Insulating core of a 16 A CEE 7/7 plug. z runs rearward from the plug's face.

- Two brass pins, 4.8 mm, at x = ±9.5. Each has a 7 mm collar from z = 3 to 5 and a 4 mm shank behind it.
- An earth strip, 4 wide and 0.8 thick, crosses the face along y and runs back down both sides, 33 mm over its outer faces. Its 8 mm eye lies at y = -10.
- The French earth pin, 4.8 mm, enters the eye; keep 23 mm of depth free. Two spring leaves behind the eye need 11.5 x 4.5 mm, 13 deep, and must move freely.
- A temperature bead sits midway between the pins at z = 8.
- The standard's body is 36.5 mm round with flats 32 apart.

The back is filled with resin, then a soft body is moulded over everything behind z = 18. Pins may reach 85 °C. 30,000 a year.

The pins must stay true at 85 °C and under moulding pressure, so I choose glass-filled, flame-retardant PBT and mould it straight round them. Bosses of 10 mm bury the collars, which then can't pull out.

The carrier is a cup 21 mm long with a 3 mm face and an open back for the resin. A full round rim at the back gives the soft body an edge to grip.

The strip lies in a 0.8 mm recess across the face. Its side grooves close in toward the back, so the legs are held where they leave the carrier.

Resin would lock the spring leaves. They get their own pocket, 11.8 x 5 x 13.5 mm, inside a closed tower. A blind hole goes on to 23.5 mm for the French pin, tapering from 5.6 to 5.1 mm, so the tower stands 4 mm out behind the rim.

A slim post between the pins carries the temperature bead at z = 8, where the resin will surround it.

The model, in CadQuery:

```python
"""Pin carrier."""

import math

import cadquery as cq

PIN_D = 4.8
PIN_L = 19
PIN_PITCH = 19
PLUG_D = 36.5
PLUG_FLATS = 32
EARTH_SPAN = 33
FRENCH_Y = -10
STRIP_W = 4
STRIP_T = 0.8
STRIP_EYE = 8
LEAF_ROOM = (11.8, 5, 13.5)
PIN_COLLAR = (7, 3, 5)
PIN_TAIL = 28
CARRIER_L = 21
FRENCH_DEPTH = 23.5
PIN_TIP, PIN_CRIMP = 1.8, (4, 2.4, 6)  # the crimp barrel stands clear behind the carrier
THERMISTOR_Z = 8


def level(z):
    return cq.Workplane("XY", origin=(0, 0, z))


def pegs(points, z0, z1, d0, d1):
    """Round bosses or holes along z, d0 across at z0 and d1 at z1."""
    peg = cq.Solid.makeCone(d0 / 2, d1 / 2, z1 - z0)
    return level(z0).pushPoints(points).eachpoint(lambda loc: peg.moved(loc), True)


def turned(*profile):
    """A solid of revolution about z from (diameter, z) corners."""
    return (
        cq.Workplane("XZ")
        .polyline([(d / 2, z) for d, z in profile])
        .close()
        .revolve(360, (0, 0, 0), (0, 1, 0))
    )


PINS = [(s * PIN_PITCH / 2, 0) for s in (1, -1)]


def make_pin():  # the collar is knurled against turning
    (collar, z0, z1), (barrel, bore, deep) = PIN_COLLAR, PIN_CRIMP
    pin = turned((0, -PIN_L), (PIN_D, -PIN_L), (PIN_D, z0), (collar, z0), (collar, z1), (barrel, z1), (barrel, PIN_TAIL),
                 (bore, PIN_TAIL), (bore, PIN_TAIL - deep), (0, PIN_TAIL - deep))
    return pin.faces("<Z").edges().fillet(PIN_TIP)


def strip_room(play):
    eye = level(0).center(0, FRENCH_Y).circle(STRIP_EYE / 2 + play).extrude(STRIP_T)
    return level(0).rect(STRIP_W + 2 * play, 50).extrude(STRIP_T).union(eye)


def carrier_blank():
    r, x = PLUG_D / 2, PLUG_FLATS / 2
    y = math.sqrt(r**2 - x**2)
    return (
        level(CARRIER_L - 1.5)
        .moveTo(x, -y)
        .lineTo(x, y)
        .threePointArc((0, r), (-x, y))
        .lineTo(-x, -y)
        .threePointArc((0, -r), (x, -y))
        .close()
        .extrude(1.5 - CARRIER_L, taper=0.55)
        .faces("<Z")
        .edges()
        .chamfer(0.8)
        .union(level(CARRIER_L - 1.5).circle(r).extrude(1.5))
    )


def earth_grooves():
    """They close in on the strip's legs toward the back."""
    return (
        level(0)
        .rarray(1, EARTH_SPAN - 2 * STRIP_T + 5.4, 1, 2)
        .rect(STRIP_W + 0.6, 6)
        .extrude(CARRIER_L, taper=0.8)
    )


wide, thick, deep = LEAF_ROOM
carrier = carrier_blank().cut(strip_room(0.5)).cut(earth_grooves())
carrier = carrier.edges("|X").filter(lambda e: abs(e.Center().z - STRIP_T) < 0.01).chamfer(0.6)

# notches in the flats
carrier = carrier.cut(level(0).rarray(PLUG_FLATS, 1, 2, 1).rect(2.6, 2.2).extrude(6, taper=1))

# a recess round each pin, and a dimple beside it
carrier = carrier.cut(level(0).pushPoints(PINS).rect(7, 9).extrude(0.5).edges("|Z").fillet(1))
carrier = carrier.cut(level(0).pushPoints([(x, y - 9) for x, y in PINS]).circle(2).extrude(0.5))

# inside: pin bosses, the thermistor's post, a closed tower over the leaves
inside = cq.Sketch().rect(25.4, 27.4).vertices().fillet(10)
carrier = (
    carrier.cut(level(CARRIER_L).placeSketch(inside).extrude(3 - CARRIER_L, taper=1.5))
    .union(pegs(PINS, 3, 7, 10, 9.6))
    .union(pegs([(0, 0)], 3, THERMISTOR_Z, 3.4, 3))
    .union(pegs([(0, FRENCH_Y)], 3, FRENCH_DEPTH + 1.5, 8.2, 7.4))
    .union(level(3).center(0, FRENCH_Y).rect(wide + 2.6, thick + 3.6).extrude(deep - 1.5, taper=0.6))
    .cut(level(0).center(0, FRENCH_Y).rect(wide, thick).extrude(deep, taper=0.6))
    .cut(pegs([(0, FRENCH_Y)], 0, FRENCH_DEPTH, 5.6, 5.1))
)

pin = make_pin()
for x, y in PINS:
    carrier = carrier.cut(pin.translate((x, y, 0)))

result = carrier
```
